Design the lower shoe, the base that carries the lower half of a progressive stamping die. Datum: plan centre on the bolster, y along the strip, deck at z 45; room 330 x 450 mm. Positions are (x,y).
- Bolster: M16 T-bolts (±125,±80); scrap opening x ±30, y ±130.
- Guide posts, 30.04 shanks: (-100,150), (96,150), (±100,-150).
- Die plates: M8x50 screws from below (±58,0/±70/±142); 8 m6 dowels (±58,50/-54), placed within 0.01, ends at z 23.
- Ball bushes, 28 diameter, down to z 30: (±49,120/-100); their springs, 21 outside, stand on z 5.
- Stop posts, M8: (±129,±184).
- Lifter springs, 6 outside, on M8 plugs from below: (8.5,96/40/0/-24/-62/-80/-104/-144), (-6,80/40/0), (-2,-80), (0,131).
- Slug holes above: 4 mm (8.5,112/104), (-7.4,112); 8.5 mm (5.6,52), (2.6,28); 8 mm (-0.65,12); 13.5 mm (-6.15,-36).
Working force 20.5 kN. Hoisted on M12 eye bolts. 20 a year.

Twenty a year will hardly pay for a casting pattern, so I mill the shoe from C45 plate, 290 x 400 x 45 mm. It is stress-relieved and ground, and the post holes are bored in one setting to keep their spacing.

Strength is no problem. Across the scrap opening the moment is 20,500 x 60 / 4 = 308 Nm. At the row of holes at x 8.5 about 185 x 45 mm of section remains, which gives 5 MPa.

The bolt slots are 18 mm wide and open at the edge. Above them, recesses leave a 25 mm ledge and flare outward to give a spanner room at the nut.

Post bores of 30 mm give a 0.04 mm press fit. The 8 mm dowel holes are 22.5 mm deep and end on a 7.6 mm step: the dowel cannot drop through, yet a drift can push it out. Screw heads sit 20 mm up from the back. Each chute is 0.5 to 1 mm wider than the hole above it, so slugs meet no ledge. The spring wells narrow to 20.6 mm at the foot and grip the end coils.

CAD program (build123d, mm):

```python
"""Lower shoe."""

from build123d import *

def pairs(x, *ys):
    """Places on both sides of the strip."""
    return [(side * x, y) for y in ys for side in (-1, 1)]


PITCH_OF = {3: 0.5, 4: 0.7, 5: 0.8, 8: 1.25, 12: 1.75, 20: 1.5}
CORE = {3: 2.5, 4: 3.3, 5: 4.2, 8: 6.8, 12: 10.2, 20: 18.5}
CLEAR = {3: 3.4, 4: 4.5, 8: 9}
CBORE_D = 14
SHOE_W, SHOE_L, LOWER_T, UPPER_T = 290, 400, 45, 50
SHOE_CORNER, SHOE_EDGE = 3, 1
CLAMP_Y, LEDGE_T = 80, 25
RECESS_W, RECESS_DEEP, RECESS_ANGLE, RECESS_R, MOUTH_R = 88, 51, 30, 20, 10
SLOT_W, SLOT_DEEP, SLOT_R = 18, 40, 5  # open slots for the M16 bolts of a bolster with T-slot 18, DIN 650
EYE_M, EYE_X, EYE_DEEP, EYE_DOWN, EYE_CSINK = 12, 68, 22, 22, 14  # for M12 eye bolts, DIN 580, fitted with the die on blocks
STOPS = pairs(129, 184, -184)
STOP_THREAD = 16
POST_X, POST_Y, POST_OFFSET = 100, 150, 4  # one post is offset, so that the upper half goes on one way round only
POSTS = [(-POST_X, POST_Y), (POST_X - POST_OFFSET, POST_Y), *pairs(POST_X, -POST_Y)]
POST_D = 30
POST_H = 132
COLLAR_H = 6
CAGE_H = 75
CAP_RISE = 25
DIE_BACK_T, DIE_T = 12, 18
PUNCH_BACK_T = 10
HOLDER_T = 20
GAP = 5
STRIPPER_T = 18
DIE_Z = LOWER_T + DIE_BACK_T
DIE_TOP = DIE_Z + DIE_T
PUNCH_BACK_Z = UPPER_T + PUNCH_BACK_T  # the upper plates' working faces, from the upper shoe's back
HOLDER_Z = PUNCH_BACK_Z + HOLDER_T
PLATE_SCREWS, DOWELS = pairs(58, 142, 70, 0, -70, -142), pairs(58, 50, -54)
DOWEL_BORE = 8
SHOE_GRIP = 25
DOWEL_DEEP = 22.5
KNOCK_OUT = 7.6
PINS = pairs(49, 120, -100)
INNER_BUSH_D = 28
INNER_BUSH_H, BUSH_PASS = 45, INNER_BUSH_D + 1  # it reaches into the shoe, and holds all the balls with the die shut
INNER_CAGE_H = 30
INNER_CAGE_OUT = 15
WELL_D, WELL_FLOOR, WELL_VENT = 23, 5, 9  # spring wells in the lower shoe
GRIP_L, GRIP = 3, 0.4  # the spring's end coils grip the cage's neck and the foot of the well, and so keep the cage
FEED = 8
CARRIER_X, PIERCE_Y, SENSE_Y = 8.5, 14 * FEED, 12 * FEED
TIP_X, TAB_Y = -9, -4.5 * FEED  # the tab punch cuts the strip's left edge back to the tabs' tips
PILOT_HOLE, DETENT_HOLE = 1.5, 1.3
PIERCED = {(CARRIER_X, PIERCE_Y): PILOT_HOLE, (-7.4, PIERCE_Y): DETENT_HOLE}
PILOTS = [(CARRIER_X, n * FEED) for n in (13, 5, 0, -3, -13, -18)]
SENSOR = (CARRIER_X, SENSE_Y)
BARREL_X = (0.8, 6.2)
PUNCHES = {  # station, and half the section as (x, half width), from the side of the heel
    "Coining punch": (8 * FEED, [(0.5, 2), (4, 2)]),
    "Link punch": (6.5 * FEED, [(7, 3.2), (6, 3.2), (6, 0.6), (4.2, 0.6)]),
    "Wing punch": (3.5 * FEED, [(4.5, 3.2), (3.5, 3.2), (3.5, 1.2), (0.7, 1.2)]),
    "Neck punch": (1.5 * FEED, [(1, 3.2), (-0.5, 3.2), (-0.5, 1.8), (-2.3, 1.8)]),
    "Tab punch": (TAB_Y, [(-10.3, 4.2), (TIP_X, 4.2), (TIP_X, 3.2), (-8.4, 2.6), (-2, 2.6)]),
    "Prebend punch": (-7 * FEED, [(x, 3) for x in BARREL_X]),
    "Bend punch": (-10 * FEED, [(x, 3) for x in BARREL_X]),
}
PILOT_GUIDE = 9
PILOT_HEAD_H = 2
PILOT_POCKET = 7
PILOT_BACK = PILOT_GUIDE + PILOT_HEAD_H
CHUTE_D = 5
CHUTES = {"Link punch": 9, "Wing punch": 9, "Neck punch": 8.5, "Tab punch": 14}
EJECTORS = [(x, PUNCHES["Bend punch"][0]) for x in (-2, CARRIER_X)]  # lifters that push the barrel out of the U by both ends
LIFTERS = [SENSOR, *PILOTS[1:], (-6, 80), (-6, 40), (-6, 0), (CARRIER_X, -62), *EJECTORS]  # hollow, for the pins that dip into them
LIFTER_GUIDE = 8
LIFTER_HEAD_H = 3
ENTRY_LIFTER = (0, 131)
LIFTER_SPRINGS = [*LIFTERS, ENTRY_LIFTER]
LIFTER_Z = DIE_TOP - LIFTER_GUIDE - LIFTER_HEAD_H
GRUB_Z = 10
GRUB_THREAD = 14
PLUG_Z = 13
SENSE_BACK = 52
CAGE_Z = LOWER_T + POST_H + CAP_RISE - CAGE_H
INNER_CAGE_Z = DIE_TOP + INNER_CAGE_OUT - INNER_CAGE_H
COILS = {  # wire, outside, active coils, free and fitted length
    "Cage spring": (2.2, 35, 6, 80, CAGE_Z - LOWER_T - COLLAR_H),
    "Inner cage spring": (1.3, 21, 10, 59, INNER_CAGE_Z + GRIP_L - WELL_FLOOR),
    "Stripper spring": (3.5, 18, 13, 80, HOLDER_Z + GAP - PLUG_Z),
    "Lifter spring": (1, 6, 24, 61, LIFTER_Z - GRUB_Z),
    "Sensor spring": (0.6, 6, 18, 47, SENSE_BACK - GRUB_Z),
    "Pilot spring": (0.7, 4, 12, 16.5, STRIPPER_T + PILOT_POCKET - PILOT_BACK),
}
INNER_WIRE, INNER_COIL = COILS["Inner cage spring"][:2]
WELL_FOOT_D = INNER_COIL - GRIP
ON_FLOOR = (Align.CENTER, Align.CENTER, Align.MIN)
SLUG_HOLES = [*PIERCED, PILOTS[0]]


def holes(places, d, z0, z1):
    with Locations(*[(x, y, min(z0, z1)) for x, y in places]):
        Cylinder(d / 2, abs(z1 - z0), align=ON_FLOOR, mode=Mode.SUBTRACT)


def drill_depth(m, thread):
    return thread + round(3 * PITCH_OF[m])


def tapped(mouths, m, thread):
    """Blind threads; a mouth is a point and the way in."""
    with Locations(*[Plane(at, z_dir=way) for at, way in mouths]):
        Cylinder(m / 2, thread, align=ON_FLOOR, mode=Mode.SUBTRACT)
        Cylinder(CORE[m] / 2, drill_depth(m, thread), align=ON_FLOOR, mode=Mode.SUBTRACT)


def side_mouths(width, z, *ys):
    return [((x, y, z), (-x / abs(x), 0, 0)) for x, y in pairs(width / 2, *ys)]


def eye_mouths(z):
    ends = [((x, y, z), (0, -y / abs(y), 0)) for x, y in pairs(EYE_X, SHOE_L / 2, -SHOE_L / 2)]
    return ends + side_mouths(SHOE_W, z, 0)


def middle(name):
    y, half = PUNCHES[name]
    return (half[0][0] + half[-1][0]) / 2, y


def shoe_foot():
    """A shoe's outline at its back, with the bolt slots."""
    with BuildSketch() as sketch:
        RectangleRounded(SHOE_W, SHOE_L, SHOE_CORNER)
        with Locations(*pairs(SHOE_W / 2, CLAMP_Y, -CLAMP_Y)):
            SlotOverall(2 * SLOT_DEEP, SLOT_W, mode=Mode.SUBTRACT)
        fillet([v for v in sketch.vertices() if abs(v.X) > SHOE_W / 2 - 1 and abs(v.Y) < CLAMP_Y + SLOT_W], SLOT_R)
    return sketch.face()


def shoe_deck():
    """A shoe's outline at its working face, with the recesses for the nuts."""
    with BuildSketch() as sketch:
        RectangleRounded(SHOE_W, SHOE_L, SHOE_CORNER)
        for x, y in pairs((SHOE_W - RECESS_DEEP) / 2, CLAMP_Y, -CLAMP_Y):
            with Locations((x, y)):
                Trapezoid(RECESS_W, RECESS_DEEP, 90 - RECESS_ANGLE, rotation=90 if x > 0 else -90, mode=Mode.SUBTRACT)
        fillet([v for v in sketch.vertices() if abs(v.X) < SHOE_W / 2 - 2 * SHOE_CORNER], RECESS_R)
        fillet([v for v in sketch.vertices() if abs(v.X) > SHOE_W / 2 - 1 and abs(v.Y) < CLAMP_Y + RECESS_W], MOUTH_R)
    return sketch.face()


def shoe_blank(thickness):
    """What both shoes share, lying on its back."""
    with BuildPart() as shoe:
        extrude(shoe_foot(), LEDGE_T)
        extrude(Pos(0, 0, LEDGE_T) * shoe_deck(), thickness - LEDGE_T)
        levels = shoe.edges().group_by(Axis.Z)
        chamfer(levels[0] + levels[-1], SHOE_EDGE)
        eyes = eye_mouths(thickness - EYE_DOWN)
        tapped(eyes, EYE_M, EYE_DEEP)
        with Locations(*[Plane(at, z_dir=way) for at, way in eyes]):
            Cone(EYE_CSINK / 2, 0, EYE_CSINK / 2, align=ON_FLOOR, mode=Mode.SUBTRACT)
        tapped([((x, y, thickness), (0, 0, -1)) for x, y in STOPS], 8, STOP_THREAD)
    return shoe.part


with BuildPart() as shoe:
    add(shoe_blank(LOWER_T))
    holes(POSTS, POST_D, 0, LOWER_T)
    holes(DOWELS, KNOCK_OUT, 0, LOWER_T)
    holes(DOWELS, DOWEL_BORE, LOWER_T - DOWEL_DEEP, LOWER_T)
    holes(PLATE_SCREWS, CLEAR[8], 0, LOWER_T)
    holes(PLATE_SCREWS, CBORE_D, 0, LOWER_T - SHOE_GRIP)
    holes(PINS, BUSH_PASS, DIE_TOP - INNER_BUSH_H, LOWER_T)
    holes(PINS, WELL_D, WELL_FLOOR + GRIP_L, LOWER_T)
    holes(PINS, WELL_FOOT_D, WELL_FLOOR, LOWER_T)
    holes(PINS, WELL_VENT, 0, WELL_FLOOR)
    holes(LIFTER_SPRINGS, CORE[8], 0, LOWER_T)
    holes(LIFTER_SPRINGS, 8, 0, GRUB_THREAD)
    holes(SLUG_HOLES, CHUTE_D, 0, LOWER_T)
    for name, d in CHUTES.items():
        holes([middle(name)], d, 0, LOWER_T)

result = shoe.part
```
